This part is a robot's elbow: a linear actuator swings it through 125°, and the forearm hangs from it. Datum: the elbow axis along x, y to the rear, z up with the arm straight.

- Side plates 38 mm apart, their ends rounded to a 13 mm radius about the elbow axis. Two flanged bearings, 22 mm outside and 6 wide, flanges seating at x = ±17; their inner rings are clamped at a fixed distance.
- Actuator eye, 10.8 mm wide with its bushes, on a 6 × 20 mm hardened pin at y = 17, z = 22; 1,000 N lasting, 2,500 N peak. Its 10 mm rod comes from a pivot at y = 32, z = 117 with the arm straight.
- Forearm twist actuator, 38 mm across: axis at y = 16, back face at z = −25, 10 mm recess, four M3 on a 30 mm circle, on the x and y directions.
- The forearm's stop tongue, 14 mm wide, circles that axis from radius 19.5 outward, its top at z = −25.5. It may swing 123° to each side of the rear.
- Four 1.8 mm leads enter the twist actuator's back on one side and four leave it on the other, 17.5 mm from its axis and 40° to the rear of the x direction.
- 10 a year.

Bearing seats, crank pin and actuator seat must agree closely, so one block of 6061 is milled, with both bearing seats bored in one set-up.

The inner rings' distance is fixed, so only one bearing may locate the hub. One seat is a 21.98 mm press fit up to the flange. The other is 22.02 mm, for a glued ring, and its face stands 0.3 mm back so that the bearing can find its own place.

Two lobes carry the pin, with an 11 mm slot for the eye, cut down to z = 1 so that the rod can cross the hub at full bend. Each is 4.5 mm wide, so the peak presses the holes with 2,500 / (2 × 4.5 × 6) = 46 MPa.

The forearm's seat is a 7 mm plate with a 10 mm pilot. It uses three of the four M3 threads; the fourth lies under the hub, where no driver reaches. A rib below, 4.5 mm high and centred on the front, ends the tongue's swing at both sides. Two notches in the plate let the leads past.

The part in CadQuery (millimetres):

```python
"""Elbow crank."""

import math
import cadquery as cq

FOREARM_OFFSET = 16
ARM_RANGES = ((-60, 170), (0, 130), (-90, 90), (0, 125), (-30, 210), (-70, 70), (-35, 35))  # in degrees, from the shoulder to the wrist; the fifth is the forearm's twist
STOP_MARGIN = 3  # the forearm's twist has hard stops this many degrees beyond its range
CRANK_Y = 17
CRANK_Z = 22
CRANK_PIN = 6
CRANK_HALF = 10
CRANK_FILLET = 3.2
CLEVIS_W, CLEVIS_Z = 11, 1
ELBOW_R = 13
ELBOW_HUB_W = 34
ELBOW_BEARING_D = 22
ELBOW_BEARING_W = 6
BEARING_FLOAT = 0.3  # under the second bearing's flange
WRIST_D = 38
WRIST_REAR_CIRCLE = 30
WRIST_PILOT = 10
J5_SEAT = -25
SEAT_T = 7
REAR_PILOT_L = 1
TONGUE_W = 14
TONGUE_IN = WRIST_D / 2 + 0.5
RIB_OUT = 23.5
RIB_H = 4.5
CRANK_NOTCH = (17.5, 40)
CRANK_NOTCH_W = 6
CLEARANCE = {2: 2.4, 2.5: 2.9, 3: 3.4, 4: 4.5, 5: 5.5, 6: 6.6, 8: 9}
FIT = 0.03
LEAD_IN = 0.4
PRESS = 0.02
BEARING_SLIP = 0.02


def taut_outline(workplane, *circles):
    """An outline drawn taut round circles (u, v, radius) and corners (u, v), taken anticlockwise."""
    circles = [(c[0], c[1], c[2] if len(c) == 3 else 0) for c in circles]
    normals = []
    for (ax, ay, ra), (bx, by, rb) in zip(circles, circles[1:] + circles[:1]):
        along = math.atan2(by - ay, bx - ax)
        normals.append(along - math.acos((ra - rb) / math.hypot(bx - ax, by - ay)))

    def rim(circle, turn):
        u, v, radius = circle
        return (u + radius * math.cos(turn), v + radius * math.sin(turn))

    sketch = workplane.moveTo(*rim(circles[0], normals[-1]))
    for k, circle in enumerate(circles):
        before, after = normals[k - 1], normals[k]
        if k:
            sketch = sketch.lineTo(*rim(circle, before))
        if circle[2]:
            middle = before + (after - before) % (2 * math.pi) / 2
            sketch = sketch.threePointArc(rim(circle, middle), rim(circle, after))
    return sketch.close()


def track_half(travel):
    return (travel[1] - travel[0]) / 2 + STOP_MARGIN


HUB_FACES = {1: ELBOW_HUB_W / 2, -1: BEARING_FLOAT - ELBOW_HUB_W / 2}  # the first bearing is pressed in to its flange; the second slides in until it meets the spacer, and is glued there
HUB_SEATS = {1: ELBOW_BEARING_D - PRESS, -1: ELBOW_BEARING_D + BEARING_SLIP}


def twist_rib():
    """What the forearm's tongue leaves free of a ring about the twist axis."""
    free = math.radians(180 - track_half(ARM_RANGES[4]))
    apex, reach = -TONGUE_W / 2 / math.sin(free), 2 * RIB_OUT
    base = cq.Workplane("XY", origin=(0, FOREARM_OFFSET, J5_SEAT - RIB_H))
    corners = [(0, apex), *[(side * reach * math.sin(free), apex - reach * math.cos(free)) for side in (-1, 1)]]
    sector = base.polyline(corners).close().extrude(RIB_H)
    return base.circle(RIB_OUT).circle(TONGUE_IN).extrude(RIB_H).intersect(sector)


top, half, lobe, front, hub = J5_SEAT + SEAT_T, ELBOW_HUB_W / 2, 7.5, -8, ELBOW_R
seat = cq.Workplane("XY", origin=(0, FOREARM_OFFSET, J5_SEAT))

crank = taut_outline(
    cq.Workplane("XY", origin=(0, 0, J5_SEAT)),
    (0, FOREARM_OFFSET, 23), (HUB_FACES[-1], front), (HUB_FACES[1], front),
).extrude(SEAT_T)

for (low, high), rear in (
    ((HUB_FACES[-1], HUB_FACES[1]), [(7, top)]),
    ((-CRANK_HALF, CRANK_HALF), [(CRANK_Y + lobe, top), (CRANK_Y, CRANK_Z, lobe)]),
):
    side_plane = cq.Workplane("YZ", origin=(low, 0, 0))
    foot_end = rear[0][0] + 5.5
    foot = (
        side_plane.polyline([(front, top - 1), (foot_end, top - 1), (foot_end, top), (front, top)])
        .close()
        .extrude(high - low)
    )
    flank = (
        taut_outline(side_plane, (0, 0, hub), (front, top), *rear)
        .extrude(high - low)
        .union(foot)
        .edges(cq.selectors.NearestToPointSelector(((low + high) / 2, *rear[0])))
        .fillet(CRANK_FILLET)
    )
    crank = crank.union(flank)

for side, face in HUB_FACES.items():
    radius = HUB_SEATS[side] / 2
    crank = crank.cut(
        cq.Workplane(
            obj=cq.Solid.makeCone(
                radius + LEAD_IN, radius - LEAD_IN, 2 * LEAD_IN, cq.Vector(face, 0, 0), cq.Vector(-side, 0, 0)
            )
        )
    )

# A pilot with a lead-in at its end
spigot = seat.circle((WRIST_PILOT - FIT) / 2).extrude(-REAR_PILOT_L).faces("<Z").chamfer(LEAD_IN)
crank = crank.union(spigot).union(twist_rib())

# the twist actuator's leads leave its back here
notch_in, notch_out = CRANK_NOTCH[0], RIB_OUT + 3
notches = (
    seat.polarArray((notch_in + notch_out) / 2, CRANK_NOTCH[1], 180 - 2 * CRANK_NOTCH[1], 2)
    .slot2D(notch_out - notch_in + CRANK_NOTCH_W, CRANK_NOTCH_W)
    .extrude(SEAT_T)
)
clevis = cq.Workplane("XY", origin=(0, 10, CLEVIS_Z)).rect(CLEVIS_W, 60).extrude(40 - CLEVIS_Z)
crank = crank.cut(notches).cut(clevis)

bore = cq.Workplane("YZ", origin=(-half, 0, 0)).circle(HUB_SEATS[1] / 2).extrude(ELBOW_HUB_W)
slip_seat = cq.Workplane("YZ", origin=(HUB_FACES[-1], 0, 0)).circle(HUB_SEATS[-1] / 2).extrude(ELBOW_BEARING_W)
pin = (
    cq.Workplane("YZ", origin=(-CRANK_HALF, CRANK_Y, CRANK_Z))
    .circle((CRANK_PIN - PRESS) / 2)
    .extrude(2 * CRANK_HALF)
)
screws = seat.polarArray(WRIST_REAR_CIRCLE / 2, 0, 180, 3).circle(CLEARANCE[3] / 2).extrude(SEAT_T)
crank = crank.cut(bore).cut(slip_seat).cut(pin).cut(screws)

result = crank
```
